This upright shaft lets a toy's front wheel swivel, and keeps its fork from falling out when the toy is lifted. All heights are from the floor. The chassis has a greased bearing hole of 3.15 mm from 17 to 26.5 mm. Below it hangs the plastic fork, with a 2.42 mm hole from 11.6 mm up to its top face at 16.95 mm. A sliding plate passes overhead at 28.4 mm. The wheel brings up to 8 N upward at 6 mm off the axis, and up to 6 N sideways at floor level. The shaft is dropped in from above and pressed into the fork. 100,000 toys a year use one each.

Assembly from above sets the order of diameters: thin at the bottom, thickest at the top. The lowest 5.15 mm is 2.5 mm thick and grips the fork. Above it, a 3 mm journal runs through the whole bearing. The step between them lands on the fork's top face, so pressing stops by itself and the fork keeps its play under the roof.

A head of 5 mm, 1 mm thick, holds the assembly when the toy is lifted. It sits 0.2 mm above the bearing and 0.7 mm below the sliding plate.

The weakest section is the 2.5 mm length at the step. There 8 N x 6 mm and 6 N x 17 mm combine to 113 N mm, or 74 MPa, which soft C10C takes easily. Cold heading forms all three diameters from wire. The lower length holds in the plastic by its press fit, and both ends are chamfered.

The part in CadQuery (millimetres):

```python
"""Caster spindle."""

import cadquery as cq

HUB_SEAT = 2.5
CASTER_ROOF = 17
CASTER_TOP = 26.5
FORK_HUB = 11.6
SWIVEL_D = 3

start = FORK_HUB + 0.2
tip = CASTER_TOP + 1.2

# (radius, height) corners: the ends are chamfered
spindle = (
    cq.Workplane("XZ")
    .polyline([
        (0, start),
        (HUB_SEAT / 2 - 0.3, start),
        (HUB_SEAT / 2, start + 0.3),
        (HUB_SEAT / 2, CASTER_ROOF - 0.05),
        (SWIVEL_D / 2, CASTER_ROOF - 0.05),
        (SWIVEL_D / 2, CASTER_TOP + 0.2),
        (5 / 2, CASTER_TOP + 0.2),
        (5 / 2, tip - 0.3),
        (5 / 2 - 0.3, tip),
        (0, tip),
    ])
    .close()
    .revolve(360, (0, 0, 0), (0, 1, 0))
)

result = spindle
```
